Design the fingertip piece through which a cable straightens a patient's curled finger. The finger is 21 mm across at its middle joint, which is the datum, and tapers to 18 mm at 40 mm further on, where the round tip begins. The last joint must stay straight; the middle joint bends up to 42°. The nail and as much skin as possible stay free.

A 0.6 mm steel cable comes in over the back of the finger and pulls rearward with 8 N. It ends in a bought brass clamp, 7 long, 3.2 wide and 4.6 high, with the cable's bore 1.5 above its base. The clamp's screw is turned with a key from above. The cable's loose tail needs a place too. The piece is pushed on by hand and must neither turn nor slip. Each product uses two, so 40 a year, worn indoors against the skin.

Only the back of the finger needs a stiff member, so the piece is a ring and a cap joined by one rail, with open sides. It is printed in PA12 powder, rail up, so that the layers run along the cable's pull.

The ring is 10 mm long and starts 3 mm past the middle joint. Ring and cap have 1.8 mm walls and are 0.6 mm tighter than the finger in radius, so they grip the skin. A flat 0.8 mm deep under the pulp keeps them from turning. The cap is cut away above the nail.

The rail is 7.5 mm wide and 3 mm thick at its thinnest. The cable runs 14 mm above the finger's middle: 8 x 14 = 112 N mm, which gives 10 MPa there.

The clamp sits between two ribs that hold it against the key, with 0.2 mm play on each side. A slotted shoulder behind it takes the pull. The cable enters through a lug on the ring. At the cap, two bores 4 mm apart turn its tail back.

CAD program (FreeCAD, mm):

```python
"""Large thimble."""

import math
import FreeCAD as App
import Part
from FreeCAD import Vector

ROPE_D, GUIDE_D, LOOP_PITCH = 0.6, 1.6, 4
THIMBLES = {"Large": (10, 8.4, 36), "Medium": (9, 7.4, 34), "Small": (8, 6.8, 34), "Thumb": (10.5, 9.5, 34)}  # bore radius at ring and cap, cap's place
THIMBLE_WALL, RING_X, RAIL_W, BAND_L = 1.8, (3, 13), 7.5, 6
PULP_FLAT = 0.8
LUG_HOLE, ANCHOR_HOLE, RAIL_TOP = 4.5, 4, 2.5  # above the ring's bore
CRIMP_L = 7
CLAMP_W = 3.2
CLAMP_BACK, CLAMP_RIB, CLAMP_PLAY = 9, 1.2, 0.2  # its middle behind the anchor; two ribs keep it from turning with the key
CLAMP_STOP = (1.5, 0.8)  # the shoulder behind it, which takes the rope's pull: its length, and its height over the rope
FAR = 120  # beyond any piece
ALL = (-FAR, FAR)
X, Y, Z = Vector(1, 0, 0), Vector(0, 1, 0), Vector(0, 0, 1)


def about(middle, width):
    return middle - width / 2, middle + width / 2


def block(x, y, z):
    """A box between these limits."""
    return Part.makeBox(x[1] - x[0], y[1] - y[0], z[1] - z[0], Vector(x[0], y[0], z[0]))


def rounded_block(x, y, z, radius, axis):
    """A box between these limits, its edges along the axis rounded."""
    box = block(x, y, z)
    edges = [e for e in box.Edges if abs(e.tangentAt(e.FirstParameter).dot(axis)) > 0.9]
    return box.makeFillet(radius, edges)


def capsule(r0, r1, length):
    """Two balls on x and the cone that touches both."""
    lean = math.asin((r0 - r1) / length)

    def on_ball(x, r, angle):
        return Vector(x + r * math.cos(angle), r * math.sin(angle), 0)

    start, end = Vector(-r0, 0, 0), Vector(length + r1, 0, 0)
    a, b = on_ball(0, r0, math.pi / 2 - lean), on_ball(length, r1, math.pi / 2 - lean)
    profile = Part.Wire([
        Part.Arc(start, on_ball(0, r0, 3 * math.pi / 4 - lean / 2), a).toShape(),
        Part.LineSegment(a, b).toShape(),
        Part.Arc(b, on_ball(length, r1, math.pi / 4 - lean / 2), end).toShape(),
        Part.LineSegment(end, start).toShape(),
    ])
    return Part.Face(profile).revolve(Vector(0, 0, 0), X, 360)


def finger_end(size):
    """The two end segments of a digit; their pulp is flat, which keeps a thimble from turning."""
    ring, cap, place = THIMBLES[size]
    length = place + BAND_L - 2
    flat = App.Placement(Vector(0, 0, PULP_FLAT - ring), App.Rotation(Y, -math.degrees(math.atan2(ring - cap, length))))
    return capsule(ring, cap, length).cut(block(ALL, ALL, (-FAR, 0)).transformed(flat.toMatrix()))


def thimble_bores(size):
    ring, _, place = THIMBLES[size]
    anchor = [(Vector(place + BAND_L / 2, y, ring + ANCHOR_HOLE), BAND_L) for y in about(0, LOOP_PITCH)]
    return [(Vector(sum(RING_X) / 2, 0, ring + LUG_HOLE), RING_X[1] - RING_X[0]), *anchor]


def guide_bore(frame, length, d=GUIDE_D):
    """A rope's bore along x, centred on the frame, with flared mouths."""
    bore = Part.makeCylinder(d / 2, length + 2, frame - X * (length / 2 + 1), X)
    mouths = [Part.makeCone(d / 2, d / 2 + 0.6, 1, frame + way * (length / 2 - 0.5), way) for way in (X, X * -1)]
    return bore.multiFuse(mouths)


size = "Large"

ring, cap, place = THIMBLES[size]
length, stop, rope = place + BAND_L - 2, place - CLAMP_BACK - CRIMP_L / 2, ring + ANCHOR_HOLE

thimble = capsule(ring + THIMBLE_WALL, cap + THIMBLE_WALL, length)
thimble = thimble.cut(block((-FAR, RING_X[0]), ALL, ALL))
for side in (-1, 1):  # the open sides
    thimble = thimble.cut(rounded_block((RING_X[1], place), about(side * (RAIL_W / 2 + 10), 20), (0, FAR), 3, Z))
thimble = thimble.cut(block((RING_X[1], place), ALL, (-FAR, 1)))

# the nail's window
sill = 0.5 if size == "Thumb" else -2.5
thimble = thimble.cut(rounded_block((place + BAND_L, place + BAND_L + 20), ALL, (sill, sill + 20), 3, Y))

lug_top = ring + LUG_HOLE + 2.4
lug_points = [(-5, ring - 2), (5, ring - 2), (2.2, lug_top), (-2.2, lug_top), (-5, ring - 2)]
lug = Part.Face(Part.makePolygon([Vector(RING_X[0], y, z) for y, z in lug_points]))
lug = lug.extrude(X * (RING_X[1] - RING_X[0]))
lug = lug.makeFillet(1.8, [e for e in lug.Edges if e.CenterOfMass.z > lug_top - 0.1 and e.Length > 5])

rail = rounded_block((RING_X[1], place), about(0, RAIL_W), (ring + RAIL_TOP - 6.5, ring + RAIL_TOP), 1, X)
ribs = [
    block(about(place - CLAMP_BACK, CRIMP_L), about(y, CLAMP_RIB), about(ring + RAIL_TOP, 2 * CLAMP_RIB))
    for y in about(0, CLAMP_W + 2 * CLAMP_PLAY + CLAMP_RIB)
]
shoulder = block((stop - CLAMP_STOP[0], stop), about(0, CLAMP_W + 2 * (CLAMP_PLAY + CLAMP_RIB)), (ring + RAIL_TOP - 1, rope + CLAMP_STOP[1]))
shoulder = shoulder.cut(block((stop - CLAMP_STOP[0], stop), about(0, 2 * ROPE_D), (rope - ROPE_D, FAR)))
anchor = rounded_block((place, place + BAND_L), about(0, 8.5), (ring + ANCHOR_HOLE - 8, ring + ANCHOR_HOLE + 2), 1.5, X)

thimble = thimble.multiFuse([lug, rail, *ribs, shoulder, anchor]).removeSplitter()
thimble = thimble.cut(finger_end(size))
for bore in thimble_bores(size):
    thimble = thimble.cut(guide_bore(*bore))

result = thimble.removeSplitter()
Part.show(result)
```
